- Covers the place where a slide's dust strip rises over its carriage, and backs the springs that press the strip down. Datum: carriage centre; z from the mounting face.
- Load pads: four, 35 x 11 mm, centred at x ±27.5, y ±22.5, tops at z 70. The load must touch only these.
- Steel screw seats, tapped M3, at z 64.5, x ±5, y ±22.5.
- Strip: 30 mm wide, top at z 64.6 over the middle.
- Shoes, 8 mm long, at x ±76.2: tops at z 57.3, each with two 3.15 mm holes at y ±9, widened to 4.6 mm underneath, up to z 56.1. They must float but not fall out.
- Four springs, 4.8 mm outside and 10 mm long in place, push 1.8 N each.
- The fixed body's top is at z 54. Fixed screw heads above z 55 limit the length to 88 mm each way.
- Dry chips. 1,000 a year.

Windows, bosses and spring posts in one thin shell call for a moulding, in ABS with 2 mm walls (1.5 mm along the edges of the raised band), then painted. The springs push up with only 4 × 1.8 = 7.2 N.

It is 171 x 71 mm, long enough to reach past the shoes, and its rim runs 1 mm above the body. The flanks end at z 68.8. A band 31 mm wide over the strip stands 0.5 mm higher, still 0.7 mm below the load face. The pads come through windows with 0.25 mm all round.

Four pegs hang from the roof through the springs and shoes. They taper from 3.15 to 2.9 mm, and their tips are heat-formed into 4.2 mm heads, so the shoes float but stay on.

The cover is held by shoulder screws that seat on the steel and spare the plastic their preload. With bosses and shoulders both a plain 2 mm, a boss that comes out 0.05 mm thicker, by moulding or paint, would still be pinched. So the bosses are 1.95 ±0.05 mm thick under the heads, paint included, and the screws must be ordered with shoulders of 2 +0.1/0 mm. The springs then hold the cover up against the heads, at most 2.1 − 1.9 = 0.2 mm higher, which still leaves the band 0.5 mm below the load face.

CAD program (build123d, mm):

```python
"""Carriage cover. Origin: on the mounting face, under the carriage's centre. The pegs' ends are drawn as staked."""

import math
from build123d import *

LOAD_Z = 70
BLOCK_L, TABLE_W = 90, 56
BLOCK_END = BLOCK_L / 2
PAD_L, PAD_W = 35, 11
PAD_X, PAD_Y = BLOCK_END - PAD_L / 2, (TABLE_W - PAD_W) / 2
COVER_SCREWS = [(x, y) for x in (-5, 5) for y in (-PAD_Y, PAD_Y)]
DECK_Z = 62
SEAT_Z = 64.5
STRIP_T = 0.1
STRIP_Z = 53.7
GUIDE_T, CREST_X, STRIP_R, STRIP_ANGLE = 2.5, 43, 28, 33
CREST_Z = DECK_Z + GUIDE_T
STRIP_TURN = math.radians(STRIP_ANGLE)
STRIP_SLOPE_L = (CREST_Z - STRIP_Z - (2 * STRIP_R + STRIP_T) * (1 - math.cos(STRIP_TURN))) / math.sin(STRIP_TURN)
LANDING_X = CREST_X + (2 * STRIP_R + STRIP_T) * math.sin(STRIP_TURN) + STRIP_SLOPE_L * math.cos(STRIP_TURN)
PEG_TIP_D, PEG_ROOT_D, PEG_Y, PEG_Z = 2.9, 3.15, 9, 55
PEG_HEAD_D = 4.2
PEG_HEAD_T = 0.7
COVER_L, COVER_W, COVER_Z, COVER_TOP = 171, 71, 55, 68.8
COVER_BOW, COVER_DRAFT, COVER_R, COVER_EDGE = 1, 3, 2, 1.5
BAND_W, BAND_H = 31, 0.5
COVER_WALL, WINDOW_PLAY = 2, 0.25
COVER_BOSS_T = 1.95  # ±0.05 with paint, so never thicker than the screws' shoulders are long, 2 +0.1/0
COVER_HOLE_D, COVER_SINK_D, COVER_BOSS_D = 4.3, 6.2, 8.8
COVER_SINK_Z = SEAT_Z + COVER_BOSS_T
CEILING_Z = COVER_TOP - COVER_WALL
VAULT_Z = CEILING_Z + BAND_H  # under the band, over the strip
DRAFT = 1
ON = (Align.CENTER, Align.CENTER, Align.MIN)
UNDER = (Align.CENTER, Align.CENTER, Align.MAX)
SIDES = (-1, 1)


def drilled(d, depth, mouth=0.0):
    """A hole down from each current location; its mouth is chamfered only if a size is given."""
    Cylinder(d / 2, depth, align=UNDER, mode=Mode.SUBTRACT)
    if mouth:
        Cone(d / 2, d / 2 + mouth, mouth, align=UNDER, mode=Mode.SUBTRACT)


def cover_plan(inset):
    """The carriage cover from above: straight sides, slightly bowed ends."""
    x, y = COVER_L / 2 - inset, COVER_W / 2 - inset
    with BuildSketch() as plan:
        with BuildLine():
            for end in SIDES:
                ThreePointArc((end * (x - COVER_BOW), -y), (end * x, 0), (end * (x - COVER_BOW), y))
                Line((COVER_BOW - x, end * y), (x - COVER_BOW, end * y))
        make_face()
    return plan.sketch


def cover_body(inset, top):
    """A drafted block on the cover's plan, with round corners and top edges."""
    with BuildPart() as body:
        loft([Pos(0, 0, z) * cover_plan(inset + (z - COVER_Z) * math.tan(math.radians(COVER_DRAFT))) for z in (COVER_Z, LOAD_Z)], ruled=True)
        split(bisect_by=Plane.XY.offset(top), keep=Keep.BOTTOM)
        fillet(body.edges().group_by(Axis.Z)[1], max(COVER_R - inset, 1))
        fillet(body.edges().group_by(Axis.Z)[-1], max(COVER_EDGE - inset, 0.5))
    return body.part


def cover_skin(inset):
    """The cover's outside, or its inside: the band over the strip stands a little higher than the flanks."""
    with BuildPart() as band:
        add(cover_body(inset, COVER_TOP + BAND_H - inset))
        Box(2 * COVER_L, BAND_W, LOAD_Z, align=ON, mode=Mode.INTERSECT)
    with BuildPart() as skin:
        add(cover_body(inset, COVER_TOP - inset))
        Box(2 * COVER_L, BAND_W, LOAD_Z, align=ON, mode=Mode.SUBTRACT)
        add(band.part)
    return skin.part


def peg_tips():
    return [(end * LANDING_X, side * PEG_Y, PEG_Z + PEG_HEAD_T) for end in SIDES for side in SIDES]


def cover_room(head_d, head_l):
    """The hollow under the cover, round its screw bosses and spring pegs."""
    with BuildPart() as room:
        add(cover_skin(COVER_WALL))
        lean = math.tan(math.radians(2 * DRAFT))
        with Locations(*[(x, y, SEAT_Z) for x, y in COVER_SCREWS]):
            Cone(COVER_BOSS_D / 2, COVER_BOSS_D / 2 + lean * (CEILING_Z - SEAT_Z), CEILING_Z - SEAT_Z, align=ON, mode=Mode.SUBTRACT)
        with Locations(*peg_tips()):
            Cone(PEG_TIP_D / 2, PEG_ROOT_D / 2, VAULT_Z - PEG_Z - PEG_HEAD_T, align=ON, mode=Mode.SUBTRACT)
            Cylinder(head_d / 2, head_l, align=UNDER, mode=Mode.SUBTRACT)
    return room.part


head_d = PEG_HEAD_D
head_l = PEG_HEAD_T

with BuildPart() as cover:
    add(cover_skin(0))
    add(cover_room(head_d, head_l), mode=Mode.SUBTRACT)
    with Locations(*peg_tips()):
        Cylinder(head_d / 2, head_l, align=UNDER)
    with BuildSketch(Plane.XY.offset(CEILING_Z)), GridLocations(2 * PAD_X, 2 * PAD_Y, 2, 2):
        Rectangle(PAD_L + 2 * WINDOW_PLAY, PAD_W + 2 * WINDOW_PLAY)
    extrude(amount=COVER_WALL, mode=Mode.SUBTRACT)
    with Locations(*[(x, y, COVER_TOP) for x, y in COVER_SCREWS]):
        drilled(COVER_SINK_D, COVER_TOP - COVER_SINK_Z)
        drilled(COVER_HOLE_D, COVER_TOP - SEAT_Z)

result = cover.part
```
